Powder carried up out of a fluidized bed settles in a wide chamber and has to slide back. You design the funnel that joins the two.

Measure from the upper end of the neck below, which is 62 mm outside and 56 mm inside. The chamber's shell begins 90 mm higher. Between funnel and shell goes a straight skirt, 157 mm outside with a 2 mm wall, cut to whatever height you leave. A filter hangs into this space; its lower end is 60 mm above the neck and reaches out to 70 mm from the axis.

Our powders slide on a smooth wall that is at least 40° from the horizontal. At worst the funnel is evacuated, with 1 bar pressing from outside. Gas arrives at up to 180 °C with metal-organic vapour. Neck and skirt are 316L, and the joints must be vacuum tight. We build 20 a year.

The slope has to suit both powder and filter. I make the cone 42.5 mm high, a half angle of 49°, so its wall stands 41° from the horizontal and the grains slide. A steeper cone of 30° half angle would be 84 mm high and run into the filter. This one passes about 23 mm below it and leaves 47.5 mm for the skirt. Its wide end is 159 mm outside and 153 mm inside, flush with the skirt's bore. The slanted wall is 3 mm wide where it is faced level, so with the skirt's own 157 mm outside it would be 151 mm inside, and a level ledge 1 mm wide would hold powder all round. Now that 1 mm stands out on the outside, where no powder comes.

The wall is 2 mm of 316L, to be welded to its neighbours. At the wide end its radius of curvature is 78 / cos 49° = 119 mm. An endless tube of that radius buckles at 2 × 193,000 / 0.91 × (2/238)³ = 0.25 MPa, 2.5 times the air's pressure, and a short cone bears more. With 1 mm the same sum gives only 0.03 MPa.

Turned from solid, it would start as 6.7 kg of bar. Instead a flat fan is laser cut, rolled and butt welded along one seam. Both ends are faced level for the round welds.

The part in FreeCAD (millimetres):

```python
"""Chamber cone. Rolled, with a butt-welded seam toward -y."""

import FreeCAD as App
import Part
from FreeCAD import Vector

FLARE_D = 62
CONE_H = 42.5
CONE_LAND = 3  # width of the 2 mm wall where it is faced square
SKIRT_D = 157
SHEET = 2  # the skirt's wall; the cone's wide end is flush with its inside, so that no ledge holds powder
ROOT_GAP = 0.2


def half_section(*points):
    """A face through (radius, height) points, to be revolved about z."""
    corners = [Vector(r, 0, z) for r, z in points]
    return Part.Face(Part.makePolygon(corners + corners[:1]))


cone = half_section(
    (FLARE_D / 2 - CONE_LAND, 0),
    (FLARE_D / 2, 0),
    (SKIRT_D / 2 - SHEET + CONE_LAND, CONE_H),
    (SKIRT_D / 2 - SHEET, CONE_H),
).revolve(Vector(0, 0, 0), Vector(0, 0, 1), 360)
cone = cone.cut(Part.makeBox(ROOT_GAP, SKIRT_D, CONE_H, Vector(-ROOT_GAP / 2, -SKIRT_D, 0)))

result = cone
Part.show(result)
```
